Between a micro servo's covers, 4.2 to 16 mm above its underside, this body holds motor and position sensor below the gears. Outside it is 22.6 x 12.2 mm. Lengthwise from the middle, the motor's axis is at -6.05, a 1 mm gear pin at -0.75 and the sensor at 5.25 mm. The motor is 10 mm round, 8 mm across flats, with a 3.6 x 0.8 mm front bush. The sensor has a 4 mm bush, two 1 mm pegs 7.2 mm apart and two 3 mm snap hooks for a 1.05 mm wall; it takes the output's side load and a 40 N thumb push. The lowest gears turn at 16.2 and 17.3 mm. Four 1 mm screws pass through on 19.8 x 9.4 mm; three 1.2 mm cores leave the right end at 4.8 mm. The lower cover's 2 mm key enters the back at 5 mm. Indoors, 100,000 a year.

A deck 1.05 mm thick at the top does most of the work: motor and sensor hang under it, gears run over it. Everything goes in straight from below or above, so a two-plate mould makes the part in ABS, which also suits press fits and crush ribs.

The motor's bush sits in a hole with six ribs that bite 0.1 mm each; they centre it despite small scatter in the moulding. The sensor's bush bears all round, 0.02 mm tight, because side load from the output ends there. Its hooks find 0.3 mm of hold each: 40 / (2 x 3 x 0.3) = 22 MPa.

The gear pin is pressed 0.01 mm tight into a 2.3 mm boss. A collar round the sensor's bush backs up the second gear, and is cut away where the first gear turns. Stepped lips at both seams locate the covers. Notches take the lead and the key.

CAD program (build123d, mm):

```python
"""Middle case. Origin at the lower seam."""

from math import radians, tan
from build123d import *

DRAFT = 0.5  # degrees, on the tall walls and in the screw holes; lips and short bores are straight
SLOPE = tan(radians(DRAFT))
PLAY = 0.06  # a side, where moulded pieces locate each other
END_PLAY = 0.1  # at each thrust face, 0.3 in a stack of two gears
CLEAR = 0.15  # where pieces must not touch
RIB_R, RIB_BITE = 0.3, 0.1  # crush ribs, and how far each stands into what it grips
CASE_L, CASE_W, CASE_R = 22.6, 12.2, 0.4  # at the lower seam; the draft narrows it to 22.4 x 12 at the upper one
WALL = 1.05
LOWER_SEAM = 4.2
UPPER_SEAM = 16
EDGE_R = 0.2
OUTPUT_X = 5.25
TONGUE_H, TONGUE_STEP = 0.5, 0.4  # stepped lip of the lower seam
KEY_X, KEY_W, KEY_H = 5, 2, 1  # in the back of the lower seam: the bottom cover closes one way round only
LIP_H, LIP_T, LIP_GAP = 0.6, 0.9, (-4.25, 7.1)  # lips on the deck, open beside gear 1 and the potentiometer's hooks
SCREW_PITCH_X, SCREW_PITCH_Y, CORNER_BOSS_D = 19.8, 9.4, 3.2
SCREW_HOLE = 1.12
DECK_UNDER = UPPER_SEAM - WALL
PARTITION_H = 4
RELIEF_D = 10.3
MESHES = [
    (0.2, 5.3, (9, 0.5, 2.35), (44, -0.5, 9.05)),
    (0.25, 6, (9, 0.75, 3), (38, -0.22, 10)),
    (0.35, 6, (8, 0.45, 3.75), (26, -0.3, 9.65)),
    (0.4, 6, (7, 0.45, 3.85), (22, 0.1, 9.75)),  # both shifts are positive, for thick teeth where the load is highest
]
CENTRES = [centres for _, centres, *_ in MESHES]
PIN_X = OUTPUT_X - CENTRES[3]
MOTOR_X = PIN_X - CENTRES[0]
GEAR_1_Z = 16.2
GEAR_2_Z = 17.3
PIN_D = 1
PIN_Z = 14.3
PIN_BOSS_D = 2.3
SLIP_FIT = 0.04
PIN_FIT = 0.01  # tight in the deck and free in the cover; the two blind holes trap the pin
BORE_LEAD = 0.2  # lead-in of the small bores
MOTOR_D = 10
MOTOR_FLATS = 8
MOTOR_PLAY, MOTOR_SEAT_PLAY = 0.2, 0.1  # a side, at the pocket's mouth and under the deck
MOTOR_BUSH_D = 3.6
POT_W = 9.8
POT_BUSH_D = 4
POT_BUSH_FIT = 0.02
POT_HOOK_W = 3
POT_HOOK_T = 0.6
POT_BARB, POT_HOOK_ROOM, POT_HOOK_PLAY = 0.35, 0.45, 0.05
POT_PEG_D = 1
POT_PEG_X = -3.4
POT_PEG_PITCH = 7.2
WIRE_D, LEAD_Z = 1.2, 4.8
BASE = (Align.CENTER, Align.CENTER, Align.MIN)
HANG = (Align.CENTER, Align.CENTER, Align.MAX)
FROM_LEFT = (Align.MIN, Align.CENTER)


def level(z):
    return Plane.XY.offset(z)


def drafted(outline, height, angle=DRAFT, radius=0.0):
    """A sketch extruded up or down by height, its sides leaning in by the draft and its far edges rounded."""
    neutral = Plane((0, 0, outline.vertices()[0].Z), z_dir=(0, 0, height))
    prisms = [Solid.extrude(face, (0, 0, height)) for face in outline.faces()]
    prisms = [prism.draft([side for side in prism.faces() if abs(side.normal_at().Z) < 0.5], neutral, angle) for prism in prisms]
    return [prism.fillet(radius, prism.edges().group_by(Axis.Z)[-1 if height > 0 else 0]) if radius else prism for prism in prisms]


def waisted(d, length):
    """A through hole along z that two core pins form: d in the middle, drafted toward both ends."""
    mouth = d / 2 + length / 2 * SLOPE
    with BuildPart() as hole:
        with BuildSketch(Plane.XZ):
            Polygon((0, 0), (mouth, 0), (d / 2, length / 2), (mouth, length), (0, length), align=None)
        revolve(axis=Axis.Z)
    return hole.part


def corners():
    """The places of the four case screws."""
    return GridLocations(SCREW_PITCH_X, SCREW_PITCH_Y, 2, 2)


def case_outline(inset=0.0, z=0.0):
    with BuildSketch(level(z)) as outline:
        RectangleRounded(CASE_L - 2 * inset, CASE_W - 2 * inset, CASE_R)
    return outline.sketch


def room_outline(inset=0.0, z=0.0, motor=False):
    """The inside of the case between its corner bosses, which are hollowed where the motor stands."""
    with BuildSketch(level(z)) as outline:
        Rectangle(CASE_L - 2 * (WALL + inset), CASE_W - 2 * (WALL + inset))
        with corners():
            Circle(CORNER_BOSS_D / 2 + inset, mode=Mode.SUBTRACT)
        if motor:
            with Locations((-CASE_L / 2, 0)):
                Rectangle(CORNER_BOSS_D, CASE_W, mode=Mode.SUBTRACT)
            add(motor_outline(MOTOR_PLAY).moved(Pos(MOTOR_X, 0)))
    return outline.sketch


def motor_outline(grow=0.0):
    with BuildSketch() as outline:
        Circle(MOTOR_D / 2 + grow)
        Rectangle(MOTOR_FLATS + 2 * grow, 2 * MOTOR_D, mode=Mode.INTERSECT)
    return outline.sketch


def lead_notch():
    """The notch in the middle case for the lead; the bottom cover's rim closes it."""
    with BuildPart() as notch:
        with Locations((CASE_L / 2, 0, LEAD_Z + WIRE_D / 2 - LOWER_SEAM)):
            Box(3 * WALL, 3 * WIRE_D + 0.2, WIRE_D + TONGUE_H, align=HANG)
    return notch.part


def key_notch():
    """The notch in the middle case's back for the bottom cover's key."""
    with BuildPart() as notch:
        with Locations((KEY_X, CASE_W / 2, KEY_H + PLAY)):
            Box(KEY_W + 2 * CLEAR, 3 * WALL, KEY_H + PLAY + TONGUE_H, align=HANG)
    return notch.part


deck, under = UPPER_SEAM - LOWER_SEAM, DECK_UNDER - LOWER_SEAM
pin_floor = PIN_Z - LOWER_SEAM
with BuildPart() as case:
    add(drafted(case_outline(), deck))
    # Tongue of the lower seam, with its lead-in
    extrude(case_outline(TONGUE_STEP + PLAY, -TONGUE_H), TONGUE_H)
    chamfer(case.edges().group_by(Axis.Z)[0], EDGE_R)
    add(drafted(room_outline(z=-TONGUE_H, motor=True), under + TONGUE_H), mode=Mode.SUBTRACT)
    # Lips that locate the top cover
    extrude(room_outline(PLAY, deck), LIP_H)
    chamfer(case.edges().group_by(Axis.Z)[-1], EDGE_R)
    with BuildSketch(level(deck)):
        add(room_outline(PLAY + LIP_T))
        with Locations((LIP_GAP[0], 0)):
            Rectangle(LIP_GAP[1] - LIP_GAP[0], CASE_W, align=FROM_LEFT)
    extrude(amount=LIP_H, mode=Mode.SUBTRACT)
    # Partition between the motor's and the potentiometer's pockets, and the pin's boss
    with BuildSketch(level(under), mode=Mode.PRIVATE) as partition:
        with Locations((MOTOR_X + MOTOR_FLATS / 2 + MOTOR_SEAT_PLAY, 0)):
            Rectangle(WALL, CASE_W - WALL, align=FROM_LEFT)
    add(drafted(partition.sketch, -PARTITION_H))
    with Locations((PIN_X, 0, pin_floor - WALL)):
        Cylinder(PIN_BOSS_D / 2, GEAR_1_Z - END_PLAY - PIN_Z + WALL, align=BASE)
    with Locations((PIN_X, 0, pin_floor)):
        Cylinder((PIN_D - PIN_FIT) / 2, GEAR_1_Z - PIN_Z, align=BASE, mode=Mode.SUBTRACT)
    with Locations((PIN_X, 0, GEAR_1_Z - END_PLAY - LOWER_SEAM)):
        Cone(PIN_D / 2 - 0.1, PIN_D / 2 + 0.15, 0.25, align=HANG, mode=Mode.SUBTRACT)
    # Gear 2 stands on this collar, which is open toward gear 1
    with BuildSketch(level(deck)):
        with Locations((OUTPUT_X, 0)):
            Circle(POT_BUSH_D / 2 + CLEAR + WALL)
            Circle(POT_BUSH_D / 2 + CLEAR, mode=Mode.SUBTRACT)
        with Locations((PIN_X, 0)):
            Circle(RELIEF_D / 2, mode=Mode.SUBTRACT)
    extrude(amount=GEAR_2_Z - END_PLAY - UPPER_SEAM)
    # Seat of the motor's bush, with crush ribs and a lead-in
    with BuildSketch(level(under)), Locations((MOTOR_X, 0)):
        Circle(MOTOR_BUSH_D / 2 + PLAY)
        with PolarLocations(MOTOR_BUSH_D / 2 + RIB_R - RIB_BITE, 6):
            Circle(RIB_R, mode=Mode.SUBTRACT)
    extrude(amount=WALL, mode=Mode.SUBTRACT)
    with Locations((MOTOR_X, 0, under)):
        Cone(MOTOR_BUSH_D / 2 + 0.2, MOTOR_BUSH_D / 2 - 0.1, 0.3, align=BASE, mode=Mode.SUBTRACT)
    # The potentiometer's bush bears all round in the deck; holes for its pegs and slots for its hooks
    with BuildSketch(level(under)), Locations((OUTPUT_X, 0)):
        Circle((POT_BUSH_D - POT_BUSH_FIT) / 2)
        with Locations((POT_PEG_X, 0)), GridLocations(0, POT_PEG_PITCH, 1, 2):
            Circle((POT_PEG_D + SLIP_FIT) / 2)
        slot = POT_HOOK_ROOM + POT_HOOK_T + POT_HOOK_PLAY
        with GridLocations(0, POT_W - 2 * (POT_BARB - POT_HOOK_PLAY) - slot, 1, 2):
            Rectangle(POT_HOOK_W + 2 * CLEAR, slot)
    extrude(amount=WALL, mode=Mode.SUBTRACT)
    with Locations((OUTPUT_X, 0, under)):
        Cone(POT_BUSH_D / 2 + BORE_LEAD / 2, (POT_BUSH_D - BORE_LEAD) / 2, BORE_LEAD, align=BASE, mode=Mode.SUBTRACT)
    with Locations((0, 0, -TONGUE_H)), corners():
        add(waisted(SCREW_HOLE, deck + TONGUE_H), mode=Mode.SUBTRACT)
    add([lead_notch(), key_notch()], mode=Mode.SUBTRACT)

result = case.part
```
